In a toy's drive, this shaft brings the torque down through a swivelling turret to a bevel gear. Heights are from the centre of the level drive axle, which is 2.5 mm thick and crosses just below. The bevel gear's hub, bore 1.92 mm, sits from 2.9 to 8.3 mm. The turret turns freely around the shaft from 8.4 to 16.2 mm, in a bore of 2.7 mm. The output gear's hub, also bored 1.92 mm, sits from 16.5 to 22.5 mm. A blind bearing of 2.2 mm runs from 25.8 to 28.9 mm. Both hubs are plastic, the bevel gear's PA6 and the output gear's acetal; they have a 0.2 mm lead-in and must turn with the shaft. The torque is 25 mN m running and 125 at stall, in grease. The yearly need is 100,000.

Both gears are pressed on, and if either went too far it would clamp the turret. The shaft therefore has a 2.5 mm shank between two 2 mm ends, and its shoulders stop the hubs 8.2 mm apart. The turret between them is 7.8 mm long, so it keeps 0.4 mm of end play if the press's stroke is set to end at the shoulders. They can't stop a press by themselves: each bears on 3.14 x (1.16² - 1²) = 1.1 mm² of plastic, which yields at 50 to 70 N. The shoulders are coned to fit the hubs' lead-ins. At 100,000 a year I head it from soft steel wire, reducing both ends, which wastes almost nothing; turning would cut the ends away as chips. The shaft is 26 mm long. It starts 2.2 mm above the axle's centre, so it clears the axle by 0.95 mm, and it stops 0.7 mm short of the top bearing's end. At stall a 2 mm end sees 16 x 125/(3.14 x 8) = 80 MPa in torsion, which this steel takes. Chamfers of 0.2 mm start it in the bores.

Smooth ends wouldn't hold the gears at stall. Once the plastic has crept, I count on a pressure of 10 MPa in the PA6 hub and 20 in the acetal one, and on a friction of 0.15 in grease. The bevel gear would then hold 0.15 x 10 x 3.14 x 2 x 5 x 1 = 47 mN m and the output gear 0.15 x 20 x 3.14 x 2 x 5.6 x 1 = 105, enough for running but short of 125. Each end therefore has a straight knurl, rolled on after heading, of 12 ridges, 1.9 mm across at the roots and 2.1 at the crests, from 3.5 to 7.5 mm and from 17 to 22 mm above the axle's centre. On the shorter one, ridges 4 mm long that stand (2.1 - 1.92)/2 = 0.09 mm into the bore take the 125 N at 125/(12 x 0.09 x 4) = 29 MPa, which both plastics bear. At the knurls' roots the torsion at stall rises to 16 x 125/(3.14 x 1.9³) = 93 MPa, which the steel still takes.

The part in build123d (millimetres):

```python
"""Upright shaft, standing along z with its foot at the origin, 2.2 mm above the drive axle's centre.

AXLE_Z, SHAFT_Z and OUTPUT_Z are heights from the floor; BEVEL_HUB_Z and KNURL_Z are from the axle's centre.
"""

from build123d import *

AXLE_Z = 8
SHAFT_D = 2
PRESS_D = 1.92
PIN_CHAMFER = 0.2
SHANK_D = 2.5  # the middle of the shaft: both gears are pressed up to its shoulders
SHAFT_Z = (10.2, 36.2)
OUTPUT_Z = (24.5, 27)
BEVEL_HUB_Z = 8.3
KNURL_Z = (3.5, 7.5), (17, 22)  # under the bevel gear's hub and the output gear's
KNURL_D, KNURL_RIDGES, KNURL_LAND = (1.9, 2.1), 12, 0.14  # across roots and crests; the land is a crest's width
UPRIGHT_SHAFT = SHAFT_Z[1] - SHAFT_Z[0], AXLE_Z + BEVEL_HUB_Z - SHAFT_Z[0], OUTPUT_Z[0] - SHAFT_Z[0]


def shaft_profile(length, low, high):
    """Chamfered ends and a thicker shank; its shoulders fit the lead-in of a pressed bore."""
    r, shank, c, mouth = SHAFT_D / 2, SHANK_D / 2, PIN_CHAMFER, PRESS_D / 2 + 0.2
    return [(0, 0), (0, r - c), (c, r), (low + r - mouth, r), (low + shank - mouth, shank),
            (high - shank + mouth, shank), (high - r + mouth, r), (length - c, r), (length, r - c), (length, 0)]


points = shaft_profile(*UPRIGHT_SHAFT)
axis = Axis.Z
curve = ()
back = False

with BuildPart() as part:
    with BuildSketch(Plane.XY if axis == Axis.X else Plane.ZY):
        with BuildLine():
            Polyline(points, close=not curve)
            if curve:
                Spline(points[-1], *curve, points[0])
        make_face()
    revolve(axis=axis)
    # straight knurls, which turn the gears at stall; their flanks lean 45 degrees
    root, crest, half = KNURL_D[0] / 2 - 0.05, KNURL_D[1] / 2, KNURL_LAND / 2
    foot = half + crest - root
    for low, high in KNURL_Z:
        level = Plane.XY.offset(AXLE_Z + low - SHAFT_Z[0])
        with BuildSketch(level):
            Circle(SHANK_D / 2)
            Circle(KNURL_D[0] / 2, mode=Mode.SUBTRACT)
        extrude(amount=high - low, mode=Mode.SUBTRACT)
        with BuildSketch(level):
            with PolarLocations(0, KNURL_RIDGES):
                Polygon((root, -foot), (crest, -half), (crest, half), (root, foot), align=None)
        extrude(amount=high - low)

result = part.part.mirror(Plane.XZ) if back else part.part
```
